From the slider's middle; heights from the base's underside.
- Covers a slider and the hump of a dust strip that runs through it.
- Strip: 88 wide, 60 high up to 48 out, falling to 51 at 78. Its clamp, 93 wide and 53.1 high, passes under one end of the cover.
- Rollers at 83.5 out reach 58.4. Their loose axles, 100 long at height 55, are to be kept in.
- Six tool pads reach 68, from 46 to 57 either side: 10 each way about the middle, and from 21 to 55 out. Jaws bolt on them.
- Between pads: M3 threads 15.5 out and 51.5 across, top at 62.5.
- Grease nipples on both sides, a flag on one: up to 12.3 from the middle.
- Walls met at 100.5 out; sensors 61 to the side.
- Sawdust, knocks.
- 1,000 a year.

One ABS moulding makes the top and both ramps, so there are no joints between them for sawdust. The middle is 117 × 119 with its top at 66, 2 mm below the pads, so jaws never press on plastic. Six windows let the pads through with 0.4 mm to spare along the slider.

The ramps follow the strip down. Each is 41 long and falls from 63 to 59.5, which clears the rollers by about 0.7 mm and ends 1 mm short of the walls. They narrow from 116 to 98, so their inner sides stand just beyond the axles' ends and keep them in without clips.

The mouth under each tip is 94 wide and 54 high and passes the strip's clamp by 0.9 mm. Notches 26 wide free the flag and nipples. Four countersunk M3 screws sit on bosses between the pads.

Walls are 1.8 mm with 1 degree of draft, and the flat top is 2. Nothing is undercut, so a plain two-part mould is enough.

The part in CadQuery (millimetres):

```python
"""Slider cover."""

import cadquery as cq

CLEARANCE = {2.5: 2.9, 3: 3.4, 4: 4.5, 5: 5.5, 6: 6.6}
COUNTERSINK = 2.24  # head of ISO 10642, in diameters
DRAFT = 1
BODY_L = 110
WING_Z = 52
DECK_Z = 59
LAND_Y = (46, 57)
LAND_GAP_X, LAND_GAP_Z = (10, 21), 62.5  # the cover passes between the three pads of a land
LAND_MID, LAND_GAP_MID = sum(LAND_Y) / 2, sum(LAND_GAP_X) / 2
COVER_L, COVER_W, COVER_Z, COVER_WALL, COVER_TOP_T, COVER_CHAMFER = 117, 119, 66, 1.8, 2, 1
RAMP_L, RAMP_ROOT_W, RAMP_TIP_W, RAMP_ROOT_Z, RAMP_TIP_Z = 41, 116, 98, 63, 59.5
MOUTH_W, MOUTH_Z = 94, 54  # the strip and its clamp pass under the tip
FLAG_NOTCH, PAD_PLAY, COVER_BOSS_D = 26, 0.4, 7
SIDES = (-1, 1)


def span(xs, ys, zs, taper=0):
    """A block between two x, two y and two z."""
    return (
        cq.Workplane("XY", origin=(sum(xs) / 2, sum(ys) / 2, zs[0]))
        .rect(abs(xs[1] - xs[0]), abs(ys[1] - ys[0]))
        .extrude(zs[1] - zs[0], taper=taper)
    )


def both_sides(half):
    """A symmetric outline from its right half."""
    return half + [(-u, v) for u, v in half[::-1]]


COVER_SCREWS = [(end * LAND_GAP_MID, side * LAND_MID) for end in SIDES for side in SIDES]


def cover_sides(outline, inset, top=COVER_Z):
    """Drafted walls on the cover's rim, one inset inside an outline."""
    rim = cq.Workplane("XY", origin=(0, 0, WING_Z)).polyline(outline).close()
    if inset:
        rim = rim.offset2D(-inset, "intersection")
    return rim.extrude(top - WING_Z, taper=DRAFT)


COVER_TIP_X = COVER_L / 2 + RAMP_L
COVER_PLAN = both_sides([(COVER_L / 2, -COVER_W / 2), (COVER_L / 2, COVER_W / 2)])
RAMP_PLAN = both_sides([(COVER_L / 2, -RAMP_ROOT_W / 2), (COVER_TIP_X, -RAMP_TIP_W / 2), (COVER_TIP_X, RAMP_TIP_W / 2), (COVER_L / 2, RAMP_ROOT_W / 2)])


def cover_body(inset):
    """The slider cover's outside, or with an inset of one wall the room in it: a flat middle between two ramps."""
    middle = cover_sides(COVER_PLAN, inset, COVER_Z - COVER_TOP_T if inset else COVER_Z)
    if not inset:
        middle = middle.faces(">Z").edges("|Y").chamfer(COVER_CHAMFER)
    profile = (
        cq.Workplane("XZ")
        .polyline(both_sides([(COVER_TIP_X, WING_Z), (COVER_TIP_X, RAMP_TIP_Z - inset), (COVER_L / 2, RAMP_ROOT_Z - inset)]))
        .close()
        .extrude(COVER_W, both=True)
    )
    body = cover_sides(RAMP_PLAN, inset).intersect(profile)
    if not inset:
        body = (
            body.edges()
            .filter(lambda e: e.BoundingBox().zmin > WING_Z + 1 and not (e.Length() > RAMP_TIP_W and abs(e.Center().y) < 1))
            .chamfer(COVER_CHAMFER)
        )
    return body.union(middle)


def cover_room():
    """The room in the slider cover, with the windows for the six pads and the mouths for the strip."""
    # seats under the four screws
    seats = (
        cq.Workplane("XY", origin=(0, 0, LAND_GAP_Z))
        .pushPoints(COVER_SCREWS)
        .circle(COVER_BOSS_D / 2)
        .extrude(COVER_Z - LAND_GAP_Z)
    )
    room = cover_body(COVER_WALL).cut(seats)

    walls = cover_sides(COVER_PLAN, COVER_WALL)
    for side in SIDES:
        across = (side * (LAND_Y[0] - PAD_PLAY), side * COVER_W)
        windows = span((-LAND_GAP_X[0] - PAD_PLAY, LAND_GAP_X[0] + PAD_PLAY), across, (DECK_Z, COVER_Z))
        for end in SIDES:
            windows = windows.union(
                span((end * (LAND_GAP_X[1] - PAD_PLAY), end * (BODY_L / 2 + PAD_PLAY)), across, (DECK_Z, COVER_Z))
            )
        room = room.union(windows.intersect(walls))

    # notches for the flag and the grease nipples
    for side in SIDES:
        room = room.union(
            span(
                (-FLAG_NOTCH / 2, FLAG_NOTCH / 2),
                (side * (LAND_Y[1] - 0.5), side * (COVER_W / 2 + 2)),
                (WING_Z, COVER_Z),
                taper=DRAFT,
            )
        )

    mouth = span((-COVER_TIP_X - 2, COVER_TIP_X + 2), (-MOUTH_W / 2, MOUTH_W / 2), (WING_Z, MOUTH_Z))
    return room.union(mouth)


cover = (
    cover_body(0)
    .cut(cover_room())
    .copyWorkplane(cq.Workplane("XY", origin=(0, 0, COVER_Z)))
    .pushPoints(COVER_SCREWS)
    .cskHole(CLEARANCE[3], COUNTERSINK * 3, 90, depth=COVER_Z - LAND_GAP_Z)
)

result = cover
```
